- Covers the cable connections at the end of a braking resistor. Once fitted it is not meant to be opened, and it must be earthed through its fixing.
- Datum: panel surface, at the middle of the housing's end face; x into the housing, z up.
- Base: side walls 40.6 mm over the outside, their tops at z = 14.9; end wall at x = -33.5. Each side wall has two windows, 2.8 x 2.4 mm, centred on x = -30.25 and -7.75, z = 9.9.
- From x = -3 the side walls bend outward as straps, which occupy z = 2 to 13.
- A cable bush, 8.6 mm across, leaves the end wall at z = 7.5. Its flange, 1 mm thick and 12 mm across, must be trapped against that wall.
- It is fitted straight down, after the cable.
- Room: up to z = 18. Splashed with water. 20,000 a year.

No load rests on the cover, so 0.5 mm stainless 304 is enough, blanked and then folded on slides. It is 42 mm wide, which leaves 0.2 mm a side over the base for the tolerance of two bends.

Screws would cost parts and time. Each skirt instead has two lanced tabs, 2 mm wide and 1.5 mm long. Once the lid is down they are pushed in by 45° through the base's windows, which locks the lid and earths it.

The skirts are 15 mm deep and end 0.5 mm above the panel. They stop at x = -3, where the straps begin to bend outward. At the housing's end only a lip of 2.4 mm hangs down, to z = 13.1, which clears the straps. The lid ends 0.3 mm short of the housing.

The cable-end wall stands 1 mm from the base's wall and so traps the bush's flange. Its open slot is 9 mm wide, 0.2 mm a side over the bush.

The part in build123d (millimetres):

```python
"""Box lid, built on its back: the origin is the middle of its top, at x = -17.65, z = 15.5 from the brief's datum, and z runs down."""

import math
from build123d import *

HEIGHT = 15
BOX_L, BOX_W, BOX_H, BOX_GAP = 35, 42, 15.5, 0.3
LID_L, LID_SKIRT, LID_LIP = BOX_L - BOX_GAP, 15, 2.4
LID_T, LID_PLAY = 0.5, 0.2  # it drops over the base with this play on each side
LID_NOTCH, LID_RELIEF = 2.7, 0.3  # the skirts stop short of the straps
TAB_PITCH, TAB_DROP, TAB_W, TAB_L = 22.5, 4.3, 2, 1.5  # lanced, and pushed in by 45 degrees once the lid is on: they lock and earth it
TAB_X = -LID_NOTCH / 2  # the middle of a skirt, from the middle of the lid
BUSH_D = 8.6
AXIS_Z = HEIGHT / 2
UP = (Align.CENTER, Align.CENTER, Align.MIN)
ON_EDGE = (Align.CENTER, Align.MIN)


def folded(corners, t, radii=None):
    """Section of a sheet whose middle runs through the corners; inside radii are one thickness, or as listed."""
    with BuildSketch() as section:
        with BuildLine():
            FilletPolyline(*corners, radius=[r + t / 2 for r in radii] if radii else 1.5 * t)
        trace(line_width=t)
    return section.sketch


def channel(width, left, right, t):
    """Section of a folded channel by its outside sizes, standing on its back."""
    half = (width - t) / 2
    return folded([(-half, left), (-half, t / 2), (half, t / 2), (half, right)], t)


def make_lid_blank():  # built on its back, its tabs still flush
    t = LID_T
    with BuildPart() as lid:
        with BuildSketch(Plane.YZ.offset(-LID_L / 2)):
            add(channel(BOX_W, LID_SKIRT, LID_SKIRT, t))
        extrude(amount=LID_L - LID_NOTCH)
        with Locations((t - LID_L / 2, 0, 0)):
            Box(2 * t, BOX_W, 2 * t + LID_RELIEF, align=UP, mode=Mode.SUBTRACT)
        with BuildSketch(Plane.XZ):
            add(channel(LID_L, LID_SKIRT, LID_LIP, t))
        extrude(amount=BOX_W / 2 - 2 * t, both=True)
        with BuildSketch(Plane.YZ.offset(-LID_L / 2)):  # the slot goes over the bush
            SlotCenterPoint((0, LID_SKIRT), (0, BOX_H - AXIS_Z), BUSH_D + 2 * LID_PLAY)
        extrude(amount=t, mode=Mode.SUBTRACT)
    return lid.part


t, y, reach = LID_T, (BOX_W - LID_T) / 2, TAB_L * math.sqrt(0.5)
tabs = [Plane.YZ.offset(TAB_X + side * TAB_PITCH / 2) for side in (-1, 1)]
with BuildPart() as lid:
    add(make_lid_blank())
    with BuildSketch(*tabs), Locations((0, TAB_DROP - t)):
        Rectangle(BOX_W, TAB_L + t, align=ON_EDGE)
    extrude(amount=TAB_W / 2, both=True, mode=Mode.SUBTRACT)
    with BuildSketch(*tabs):
        add(folded([(y, TAB_DROP - t), (y, TAB_DROP), (y - reach, TAB_DROP + reach)], t))
        mirror(about=Plane.YZ)
    extrude(amount=TAB_W / 2, both=True)

result = lid.part
```
